A connector box is welded to the back of a rotary table's motor cover, and this piece closes its top and rear. Heights are from the table's base, depths from its faceplate. The cover's roof has its ridge at depth 84, height 192, and falls 11 mm over the next 69 mm of depth. A 1.5 mm steel trough forms the box's floor and ends: 116 mm wide, underside at 115, top edges at 190.5, rear edges at depth 206.5. On the rear goes a removable 114 × 72 mm connector plate with a foam gasket, centred at height 152, on four M4 screws 100 × 58 mm apart. Its three sockets, up to M20, stand 30 mm apart in a row 6 mm above centre, and their plugs must pass. Coolant-proof to IP65; nothing above 192. 1,000 a year.

One L-shaped sheet closes both open sides with a single bend and no seam along the top rear edge, where coolant lands. It is 1.5 mm DC01 like the trough it is welded to, laser-cut and bent at 2 mm inside radius, then powder coated after welding.

The top runs from depth 93.4 to 208. At 93.4 the roof has fallen by 1.5 mm, so the sheet's underside meets it there and the upper face stays level with the ridge at 192. The rear drops 77 mm to the trough's underside.

The opening is 88 × 48 mm with 8 mm corners. It clears the row of sockets, 80 mm long at most, and leaves the gasket a land 13 mm wide at the sides and 12 mm above and below.

An M4 thread in 1.5 mm sheet would have two turns, so four 5.4 mm holes take clinch nuts.

The part in OpenSCAD (millimetres):

```openscad
// Box top, lying on its end: x is the depth from the faceplate, y the height from the table's base, and z runs across the box's width.

$fn = 96;

SHEET = 1.5;
BEND_R = 2;
HOOD_Y = 84;
HOOD_HALF = 69;
EAVE_Z = 181;
RIDGE_Z = 192;
ROOF_FALL = (RIDGE_Z - EAVE_Z) / HOOD_HALF;
BOX_W = 116;
BOX_BACK = 208;
BOX_FLOOR = 115;
BOX_LID = [[HOOD_Y + SHEET / ROOF_FALL, RIDGE_Z], [BOX_BACK, RIDGE_Z], [BOX_BACK, BOX_FLOOR]];
PORT_Z = 152;
PORT_W = 88;
PORT_H = 48;
PORT_CORNER = 8;
SOCKETS_SCREWS = corners(0, 0, 100, 58);
CLINCH_D = 5.4;
eps = 0.1;

function corners(x, y, width, height) =
    [for (c = [[-1, -1], [1, -1], [1, 1], [-1, 1]]) [x + c[0] * width / 2, y + c[1] * height / 2]];

function arc(centre, r, from, to, steps = $fn / 4) =
    [for (i = [0 : steps]) let (a = from + (to - from) * i / steps) centre + r * [cos(a), sin(a)]];

// Section of a sheet that runs along +x, then bends down; it lies to the right of the path.
module bent(path, thick = SHEET, radius = BEND_R) {
    centre = path[1] - (radius + thick) * [1, 1];
    polygon(concat(
        [path[0]],
        arc(centre, radius + thick, 90, 0),
        [path[2], path[2] - [thick, 0]],
        arc(centre, radius, 0, 90),
        [path[0] - [0, thick]]
    ));
}

module rectangle_rounded(width, height, r) {
    offset(r = r) square([width - 2 * r, height - 2 * r], center = true);
}

// Puts the origin on the outside of the back wall, with z pointing out of it.
module wall() {
    translate([BOX_BACK, PORT_Z, BOX_W / 2]) rotate([0, 90, 0]) children();
}

module lid() {
    difference() {
        linear_extrude(BOX_W) bent(BOX_LID);
        wall() translate([0, 0, -SHEET - eps]) linear_extrude(SHEET + 2 * eps) {
            rectangle_rounded(PORT_W, PORT_H, PORT_CORNER);
            for (p = SOCKETS_SCREWS) translate(p) circle(d = CLINCH_D);
        }
    }
}

lid();
```
